When a user releases an SFP+ module, it must slide forward a little, or its latch catches again. Two of these parts, one on each side of a port, push on the module's rear end. With two ports, 800,000 a year are needed.

Positions in mm: x from the port's mouth, y from its middle, z from the part's own middle height.

- The module's flat end stands at x 47.5 when pushed fully home and 47.3 when latched.
- Together, the pair must move a released module at least 0.5 forward against 5 N of friction.
- The connector behind offers a slot 0.3 wide and 2.5 high at y 6.2, from x 56.5 to 61, open to the front. Its front face is at x 48.8. Between that face and the slot it leaves a room for the leg, 2.7 high and reaching inward to y 4.85; draft takes 0.07 off each side by the slot.
- The opposite part is this one turned over about the x axis; the two must not collide when pressed.
- A card nose lies 1.5 below or above the middle, and the port's wall at y 7.0.
- No set after 100 full strokes.

The part needs a long elastic path in little room, so I stamp and bend it from 301 spring-hard stainless strip, 0.3 x 2.5, with 1.2 mm inside bends.

A tang fills the slot, and barbs 0.04 high on each edge bite into it. From there a leg runs 8.3 mm forward to a knee, and an arm crosses towards the port's middle. Its front face stands at x 45.95, so a module fully home presses it back by 1.55.

I estimate 6.5 N each at that stroke. With a lever of about 5 mm, the leg sees 6.5 x 5 / (2.5 x 0.3² / 6) = 870 MPa, which spring-hard strip bears. The pair balances 5 N at about 0.6 of stroke, so a latched module moves about 0.75. Both the force and the set are to be tested.

Under load the leg bows inward and the tip crosses the middle. I therefore taper the arm to a tip 1.15 high, on one side of the middle height. The turned partner passes on the other side.

The model, in OpenSCAD:

```openscad
// Kick-out spring. Tang, leg and arm. The tip is under half as high, so that the two tips of a port pass each other.

$fn = 96;
eps = 0.01;

PLAY = 0.1;
RELIEF = 0.3;
KICK_T = 0.3;
KICK_H = 2.5;
KICK_Y = 6.2;
KICK_ARM = [[48.2, KICK_Y], [46.9, 3.1], [46.1, 2.1], [46.1, 0.7]];  // a stroke short enough to stay elastic
KICK_TAPER = [1.0, 2.9];
TANG_X = [56.5, 61.0];
TANG_BARB = 0.04;

knee = KICK_ARM[0];
elbow = KICK_ARM[1];
start = KICK_TAPER[0];
end = KICK_TAPER[1];
half = KICK_H / 2;
barb_x = (TANG_X[0] + TANG_X[1]) / 2;

function heading(a, b) = atan2(b.y - a.y, b.x - a.x);
function normal(angle) = [-sin(angle), cos(angle)];

// Points of the bend at p, on the side that lies at a distance to the left of the middle line.
function bend(a, p, b, radius, distance) =
    let (
        from = heading(a, p),
        change = heading(p, b) - from,
        turn = atan2(sin(change), cos(change)),
        r = sign(turn) * radius,
        n1 = normal(from),
        n2 = normal(from + turn),
        centre = p + r * (n1 + n2) / (1 + n1 * n2),
        steps = ceil(abs(turn) * $fn / 360)
    )
    [for (k = [0:steps]) centre + (distance - r) * normal(from + turn * k / steps)];

function side(line, radius, distance) =
    let (last = len(line) - 1)
    [
        line[0] + distance * normal(heading(line[0], line[1])),
        for (i = [1:last - 1])
            each bend(line[i - 1], line[i], line[i + 1], radius, distance),
        line[last] + distance * normal(heading(line[last - 1], line[last]))
    ];

// Sheet bent along a line on the XY plane, half of its width to each side.
module bent_strip(middle_line, inner_radius, thickness, width) {
    left = side(middle_line, inner_radius + thickness / 2, thickness / 2);
    right = side(middle_line, inner_radius + thickness / 2, -thickness / 2);
    linear_extrude(width, center = true)
        polygon(concat(left, [for (i = [len(right) - 1:-1:0]) right[i]]));
}

// Height of the sheet along X, with the barbs and the chamfered end of the tang.
module outline() {
    upper = [
        [KICK_ARM[3].x - KICK_T, half],
        [barb_x, half],
        [barb_x, half + TANG_BARB],
        [barb_x + 1, half],
        [TANG_X[1] - RELIEF, half],
        [TANG_X[1] + eps, half - RELIEF - eps]
    ];
    translate([0, KICK_Y, 0])
        rotate([90, 0, 0])
            linear_extrude(2 * KICK_Y, center = true)
                polygon(concat(
                    upper,
                    [for (i = [len(upper) - 1:-1:0]) [upper[i].x, -upper[i].y]]
                ));
}

module taper() {
    run = eps * (end - start) / (half + PLAY);
    translate(knee)
        rotate([90, 0, heading(knee, elbow)])
            linear_extrude(2 * KICK_H, center = true)
                polygon([
                    [start - run, half + eps],
                    [end, -PLAY],
                    [KICK_Y, -PLAY],
                    [KICK_Y, half + eps]
                ]);
}

difference() {
    intersection() {
        bent_strip(
            concat([[TANG_X[1], KICK_Y]], KICK_ARM),
            4 * KICK_T,
            KICK_T,
            KICK_H + 2 * TANG_BARB + 2 * eps
        );
        outline();
    }
    taper();
}
```
